The lid of a metal toolbox used outdoors needs its top, front and back, 30,000 sets a year. From mid-length, mid-depth and the seam, end caps lap the outside from x = 243 to 251 mm and fit a section 164 mm deep and 46 mm high with 14 mm top corners; the front closes over a body lip 8 mm high, its face 77.6 mm from mid-depth, and lands at height 0; the back turns on a 480 mm hinge with 4.5 mm knuckles, pin 82.25 mm back at height 0, and must stop against the body's back wall, 82 mm back, between 90 and 105 degrees. Cross members welded inside share a 500 N lift from four 3 mm rivets at x = ±44.5, 12.5 mm either side of mid-depth, and two latch hooks pull down with 250 N each on 3 mm rivets 9.4 mm up, 11.5 mm either side of x = ±198.5.

Top and both skirts are one piece of 1 mm DC01, formed in a progressive die and powder coated after welding, so the lift passes from top to skirts without a seam.

The front skirt ends in a hem 3 mm thick. It lands on the body with a rounded edge and leaves 1.4 mm to the lip behind it.

At the back the skirt is cut away for the knuckles over 481 mm. There it turns outward as an eave, 10 degrees below level, reaching 90 mm from mid-depth while the knuckles reach 84.5. It sheds drips over the hinge, and it is also the stop: at 101 degrees its edge lands along the back wall. It does so only 8 mm from the pin, so a push on the open lid is multiplied about twenty times there. That is the price of having no separate stay.

The rivet holes are 3.3 mm to allow for the coating.

CAD program (OpenSCAD, mm):

```openscad
// Lid wrapper. The origin is at mid-length and mid-depth, 150 below the seam; the front faces -y.

$fn = 96;
eps = 0.01;

LENGTH = 508; // over the end caps
DEPTH = 166;
HEIGHT = 197;
SEAM = 150; // height of the joint between body and lid
T = 1; // the shell's sheet
LID_R = 15;
CAP_R = 3;
SEAM_GAP = 1.2;
HEM = 3.7; // the front edge's hem: length of its return
HEM_R = 0.5; // and its inside radius
RELIEF = 1.5;
HEM_H = HEM_R + T;
WALL_Y = DEPTH / 2 - T;
TOP_Z = HEIGHT - T;
WRAP_L = LENGTH - 2 * CAP_R;
HINGE_L = 480;
HINGE_BAY = HINGE_L + 1;
// the skirt turns out over the knuckles, and lands on the rear wall as the lid's stop
EAVE_Z = 4.5;
EAVE_SLOPE = 10;
EAVE_L = 7.4;
EAVE_CORNER = 3;
EAVE_W = HINGE_BAY - 2 * RELIEF;
COATED_HOLE = 3.3; // for a 3 mm rivet, in sheet that is coated afterwards
BRACKET_X = 44.5;
BRACKET_PITCH = 25;
BRACKET_HOLES = [for (s = [-1, 1]) [0, s * BRACKET_PITCH / 2]];
HANDLE_RIVETS = [for (s = [-1, 1], h = BRACKET_HOLES) [s * BRACKET_X, h[1]]];
LATCH_X = 198.5;
LATCH_Z = 142;
KEEPER_HOLES = [for (s = [-1, 1]) [s * 11.5, 17.4]];
LID_HOLES = [for (s = [-1, 1], h = KEEPER_HOLES) [s * LATCH_X + h[0], LATCH_Z + h[1]]];

// where the flat walls and the flat top meet the bends
BEND_Y = WALL_Y - (LID_R - T);
BEND_Z = TOP_Z - (LID_R - T);
HEM_Y = -WALL_Y + 2 * HEM_H;
HEM_Z = SEAM + HEM_H;

// points of an arc about c, from angle a to angle b
function arc(c, r, a, b) =
    let (n = ceil($fn * abs(b - a) / 360))
    [for (i = [0:n]) let (t = a + (b - a) * i / n) c + r * [cos(t), sin(t)]];

// extrudes a profile drawn in y and z along x, centred
module along_x(length) {
    rotate([90, 0, 90])
        linear_extrude(height = length, center = true)
            children();
}

// the sheet from the rear wall over the top to the front hem, and back along its inside
module sheet() {
    rear = [BEND_Y, BEND_Z];
    front = [-BEND_Y, BEND_Z];
    hem = [-WALL_Y + HEM_H, HEM_Z];
    along_x(WRAP_L)
        polygon(concat(
            [[WALL_Y, SEAM + SEAM_GAP]],
            arc(rear, LID_R - T, 0, 90),
            arc(front, LID_R - T, 90, 180),
            arc(hem, HEM_H, 180, 360),
            [[HEM_Y, HEM_Z + HEM], [HEM_Y - T, HEM_Z + HEM]],
            arc(hem, HEM_R, 360, 180),
            arc(front, LID_R - 2 * T, 180, 90),
            arc(rear, LID_R - 2 * T, 90, 0),
            [[WALL_Y - T, SEAM + SEAM_GAP]]
        ));
}

// hinge bay, with round reliefs at its corners
module bay() {
    translate([-HINGE_BAY / 2, WALL_Y - T - eps, SEAM - EAVE_Z])
        cube([HINGE_BAY, T + 2 * eps, 2 * EAVE_Z]);
    for (s = [-1, 1])
        translate([s * (EAVE_W + RELIEF) / 2, WALL_Y + eps, SEAM + EAVE_Z])
            rotate([90, 0, 0])
                cylinder(d = RELIEF, h = T + 2 * eps);
}

module eave() {
    bend = [WALL_Y + T, SEAM + EAVE_Z];
    run = EAVE_L * [cos(EAVE_SLOPE), -sin(EAVE_SLOPE)];
    normal = [sin(EAVE_SLOPE), cos(EAVE_SLOPE)];
    difference() {
        along_x(EAVE_W)
            polygon(concat(
                [[WALL_Y - T, BEND_Z]],
                arc(bend, 2 * T, 180, 270 - EAVE_SLOPE),
                [bend - 2 * T * normal + run, bend - T * normal + run],
                arc(bend, T, 270 - EAVE_SLOPE, 180),
                [[WALL_Y, BEND_Z]]
            ));
        // chamfered corners
        translate([0, bend[0], bend[1]])
            rotate([-EAVE_SLOPE, 0, 0])
                for (m = [0, 1])
                    mirror([m, 0, 0])
                        translate([EAVE_W / 2, EAVE_L, -2 * T - eps])
                            linear_extrude(height = T + 2 * eps)
                                polygon([
                                    [-EAVE_CORNER - eps, eps],
                                    [eps, -EAVE_CORNER - eps],
                                    [eps, eps]
                                ]);
    }
}

// rivet holes for the latch keepers and the handle
module keeper_holes() {
    for (p = LID_HOLES)
        translate([p[0], -WALL_Y + T + eps, p[1]])
            rotate([90, 0, 0])
                cylinder(d = COATED_HOLE, h = T + 2 * eps);
}

module handle_holes() {
    for (p = HANDLE_RIVETS)
        translate([p[0], p[1], TOP_Z - T - eps])
            cylinder(d = COATED_HOLE, h = T + 2 * eps);
}

difference() {
    union() {
        difference() {
            sheet();
            bay();
        }
        eave();
    }
    keeper_holes();
    handle_holes();
}
```
